In a delivery robot, a rocking beam carries the two rear castors. Its 20 mm pivot pin needs a support on the frame at each end, and this part is one of that pair, whose inner faces stand 43.8 mm apart. Measured from the pin's axis, the frame's 10 mm steel plate has its top face 20 mm below, with two slots 26.5 mm long centred 70 mm to each side; a bridge 60 mm wide ties the pair together, its underside 38 mm above. The castors load the pin with 1.6 kN, and when both strike a 5 mm sill the beam twists, so that one support takes up to 4.3 kN upward and the other about 2.7 kN downward. The frame plate is also cut through between the two and needs stiffening there. 2,000 a year.

The support has to pass 4.3 kN into a plate weakened by a long slot, so I make it long and low instead of a short lug. It is 10 mm S235, laser-cut and welded along its foot. At 220 mm long it also acts as a rib beside the slot.

The outline follows the load: 8 mm high at the ends, rising to 58 mm over the pin. With its corners rounded to 5 mm, the flat top is about 61 mm wide, just enough to seat the bridge.

Two tabs, 26 mm wide and 9 mm deep, drop into the plate's slots and place the part without a fixture. They end 1 mm short of the plate's underside.

The pin's bearing pressure is 4,300 / (20 x 10) = 21.5 MPa, which is low. The 20 mm hole is finished only after welding, by drilling and reaming the pair in line, because weld shrinkage would otherwise tilt the pin.

CAD program (build123d, mm):

```python
"""Beam cheek. About the beam's pivot. The pair also stiffens the main plate along its slot."""

from build123d import *

MAIN_Z, MAIN_T = 140, 10
MAIN_TOP = MAIN_Z + MAIN_T
PIVOT_D = 20
LUG_T = 10
LUG_TAB = 26
BEAM_Z = 170
CHEEK_LENGTH, CHEEK_END, CHEEK_TABS = 220, 8, (-70, 70)
BRIDGE_Z = 208
BRIDGE_WIDTH = 60

half, foot, seat, top = CHEEK_LENGTH / 2, MAIN_TOP - BEAM_Z, BRIDGE_WIDTH / 2 + 2, BRIDGE_Z - BEAM_Z
with BuildPart() as cheek:
    with BuildSketch() as flat:
        Polygon((-half, foot), (half, foot), (half, foot + CHEEK_END), (seat, top), (-seat, top), (-half, foot + CHEEK_END), align=None)
        fillet([v for v in flat.vertices() if v.Y > foot + 1], 5)
        with Locations(*[(x, foot) for x in CHEEK_TABS]):
            Rectangle(LUG_TAB, MAIN_T - 1, align=(Align.CENTER, Align.MAX))
    extrude(amount=LUG_T / 2, both=True)
    Hole(PIVOT_D / 2)

result = cheek.part
```
